The piston of a 12 mm air cylinder carries a two-way seal (12 x 8 x 1.5 mm) and a ring magnet (11.5 x 7 x 3 mm) that works switches outside the body. Separate guides take all side load. On its front face bears a flat keeper that shuts the magnet in; through it comes the rod's stud, with a 3.98 mm pilot reaching 1.3 mm past that face, 1 mm of plain shank, then M3 thread to 6.5 mm. At the rear, a rubber bumper with a 4.5 mm hole in a 0.8 mm lip has to snap on. Air pushes with 90 N, and end stops give blows of 750 N.

With no side load to carry, the head is 11.8 mm across and its lands stay 0.1 mm off the bore all round. The seal groove is 8 mm across its floor and 2 mm wide, so the 1.5 mm seal can shift and seal both ways. Aluminium 6061-T6 leaves the magnet's field undisturbed.

The magnet slips over a 6.9 mm spigot that stands 3.1 mm tall. The keeper therefore clamps on the spigot, and the brittle magnet stays free by 0.1 mm. A 4 mm register, 2.7 mm deep, takes the pilot and the plain shank with 0.4 mm to spare, so the piston screws fully home. The thread behind it is blind, because a through thread would leak past the seal.

The rear nose has a 4.5 mm neck and a 5.1 mm barb for the bumper. Everything but the nose is turned in one chucking, which keeps seal groove and register concentric.

CAD program (CadQuery, mm):

```python
"""Piston. z = 0 is the rear face, on which the rear bumper lies."""

import cadquery as cq

BORE = 12
EDGE = 0.3  # lead-in at bores and shaft ends
PITCH = {3: 0.5, 4: 0.7, 5: 0.8}  # ISO metric coarse
STUD_THREAD = 3
PILOT_D = 4
PILOT_EDGE = 0.15
COVER_EDGE = 0.2
PISTON_D, PISTON_HEAD_L, PISTON_LAND = 11.8, 4.5, 1.3  # the lands clear the bore: the guides take the side load
PISTON_PILOT_DEPTH = 2.7  # also takes the stud's plain run-out, so that the piston screws home against the keeper
PISTON_THREAD_DEPTH, PISTON_DRILL_DEPTH = 7.3, 8.1  # blind, so that no air passes the seal along the thread
PISTON_GROOVE_D = 8
PISTON_GROOVE_W = 2
MAGNET_BORE = 7
MAGNET_L = 3
MAGNET_PLAY = 0.1
REAR_NOSE_D = 4.5
NOSE_L = 1.3
BARB, BEAD_H = 0.3, 0.8  # each bumper snaps in behind the barb of its nose
PISTON_L = PISTON_HEAD_L + MAGNET_L + MAGNET_PLAY


def barbed_nose(neck):
    """A barbed nose that carries a bumper, hanging from the origin."""
    barb = (
        cq.Workplane("XY", origin=(0, 0, -NOSE_L))
        .circle(neck / 2 + BARB)
        .extrude(NOSE_L - BEAD_H)
        .faces("<Z")
        .edges()
        .chamfer(COVER_EDGE)
    )
    return cq.Workplane("XY").circle(neck / 2).extrude(-NOSE_L).union(barb)


head = cq.Workplane("XY").circle(PISTON_D / 2).extrude(PISTON_HEAD_L).edges("%CIRCLE").chamfer(COVER_EDGE)
magnet_seat = (
    cq.Workplane("XY")
    .circle((MAGNET_BORE - MAGNET_PLAY) / 2)
    .extrude(PISTON_L)
    .faces(">Z")
    .edges()
    .chamfer(EDGE)
)
piston = head.union(magnet_seat).union(barbed_nose(REAR_NOSE_D))

# Seal groove
groove = (
    cq.Workplane("XY", origin=(0, 0, PISTON_LAND))
    .circle(BORE / 2)
    .circle(PISTON_GROOVE_D / 2)
    .extrude(PISTON_GROOVE_W)
)
piston = piston.cut(groove)

# Register and thread for the rod
piston = (
    piston.faces(">Z")
    .workplane(origin=(0, 0, PISTON_L))
    .hole(PILOT_D, PISTON_PILOT_DEPTH)
    .faces(">Z")
    .edges(cq.selectors.RadiusNthSelector(0))
    .chamfer(PILOT_EDGE)
    .faces(">Z")
    .workplane(origin=(0, 0, PISTON_L))
    .hole(STUD_THREAD, PISTON_THREAD_DEPTH)
    .faces(">Z")
    .workplane(origin=(0, 0, PISTON_L))
    .hole(STUD_THREAD - PITCH[STUD_THREAD], PISTON_DRILL_DEPTH)
)

result = piston
```
